- Job: carries a drone's motor at the end of its arm, and closes the pod's clamp on the arm from above.
- Datum: the motor's axis, at the height of the arm's axis; x points outward.
- Arm: a 22.225 mm tube that ends at x = −27.
- Hull below: its top lies at z = −0.4. Its round nose has an inner radius of 19.9 mm about the motor axis. It offers four screw bosses at x = −53 and −31, y = ±14.6, for 2.9 × 16 mm tapping screws from above.
- Motor: stands on a 42 mm round plate whose underside lies at z = 4.5. Four M3 screws on a 25 mm circle come from below, with 7 mm washers. The turning bell is also 42 mm across.
- Load: 32 N upward and 0.65 N m about the motor axis, with vibration at 70 to 110 Hz.
- Outdoors, dry; 240 needed a year.

A deck, half a tube clamp and screw bosses in one piece would need a costly mould, so at 240 a year I sinter it in PA12, with the deck level.

The deck is 4.1 mm thick. The half sleeve round the tube has a 2.2 mm wall and a 22.2 mm bore. It starts 0.4 mm above the tube's axis, which leaves a 0.8 mm gap to the hull. It stays open when the screws are tight, so that they grip the tube and don't just pull the halves together. The sleeve ends at x = −23, 2 mm clear of the motor plate, and its last 4 mm form a stop for the tube.

Beyond the sleeve the deck is a cantilever: 32 N × 23 mm = 0.74 N m. Two ribs under it raise the depth there from 4.1 to 11.1 mm and taper off outward. They start at y = 13.2, just outside the washers.

A curved lip of 19.5 mm radius drops into the hull's nose and centres the deck.

The model, in build123d:

```python
"""Pod saddle. The motor's deck, and the upper half of the tube clamp."""

import math
from build123d import *

tube_end = -27
seat_d = 22.2  # bore of the split clamps, drawn shut
m3_clear = 3.4
pod_rows = ((-0.4, 0, 21.5, -96, 16.5, 5), (-11, -0.5, 21, -96, 16.5, 5), (-31, -15, 14.5, -95, 14.5, 5))
pod_wall = 1.6
pod_split = 0.4
pod_deck_z = 4.5
sleeve_start, sleeve_end, sleeve_r = -60, -23, 13.3
pod_screws = [(x, y) for x in (-53, -31) for y in (-14.6, 14.6)]
pod_boss_d = 7.6
pod_boss_z = 7.5
rib_y, rib_t, rib_h, rib_rows = 13.2, 2.8, 7, (-26.5, -18, 2)  # under the motor's deck: root, knee and tip
motor_pcd = 25
on_base = (Align.CENTER, Align.CENTER, Align.MIN)


def sin(angle):
    return math.sin(math.radians(angle))


def cos(angle):
    return math.cos(math.radians(angle))


def outline(points, corner=0, plane=Plane.XY):
    """A polygon, with rounded corners if a radius is given."""
    area = sum(a[0] * b[1] - a[1] * b[0] for a, b in zip(points, [*points[1:], points[0]]))
    with BuildSketch(plane) as sketch:
        Polygon(*(points if area > 0 else points[::-1]), align=None)
        if corner:
            fillet(sketch.vertices(), corner)
    return sketch.sketch


motor_holes = [(motor_pcd / 2 * cos(a), motor_pcd / 2 * sin(a)) for a in (45, 135, 225, 315)]


def pod_outline(z, centre, nose, tail, half, corner, inset=0):
    nose, tail, half, corner = nose - inset, tail + inset, half - inset, corner - inset / 2
    with BuildSketch(Plane.XY.offset(z)) as sketch:
        with BuildLine():
            ThreePointArc((centre, -nose), (centre + nose, 0), (centre, nose))
            Line((centre, nose), (tail + corner, half))
            RadiusArc((tail + corner, half), (tail, half - corner), -corner)
            Line((tail, half - corner), (tail, corner - half))
            RadiusArc((tail, corner - half), (tail + corner, -half), -corner)
            Line((tail + corner, -half), (centre, -nose))
        make_face()
    return sketch.sketch


def along_tube(radius, start, end):
    return Solid.make_cylinder(radius, end - start, Plane.YZ.offset(start))


nose = pod_rows[0][2]
with BuildPart() as saddle:
    extrude(pod_outline(pod_split, 0, nose, sleeve_start, 18.6, 3), pod_deck_z - pod_split)
    with BuildSketch(Plane.YZ.offset(sleeve_start)):
        Circle(sleeve_r)
        split(bisect_by=Plane.XZ.offset(-pod_split), keep=Keep.BOTTOM)
    extrude(amount=sleeve_end - sleeve_start)
    with Locations((0, 0, pod_split)), Locations(*pod_screws):
        Cylinder(pod_boss_d / 2 - 0.3, pod_boss_z - pod_split, align=on_base)
        Hole(m3_clear / 2)
    with BuildSketch(Plane.XY.offset(pod_split)):  # lip that centres it in the hull's nose
        Circle(nose - pod_wall - 0.4)
        Circle(nose - pod_wall - 1.9, mode=Mode.SUBTRACT)
        split(bisect_by=Plane.YZ.offset(5))
    extrude(amount=-2.5)
    root, knee, tip = rib_rows
    for side in (-1, 1):
        extrude(outline([(root, pod_split), (root, pod_split - rib_h), (knee, pod_split - rib_h), (tip, pod_split)], plane=Plane.XZ.offset(side * (rib_y + rib_t / 2))), rib_t / 2, both=True)
    add(along_tube(seat_d / 2, sleeve_start - 1, tube_end), mode=Mode.SUBTRACT)
    with Locations(*motor_holes):
        Hole(m3_clear / 2)
    Hole(5)

result = saddle.part
```
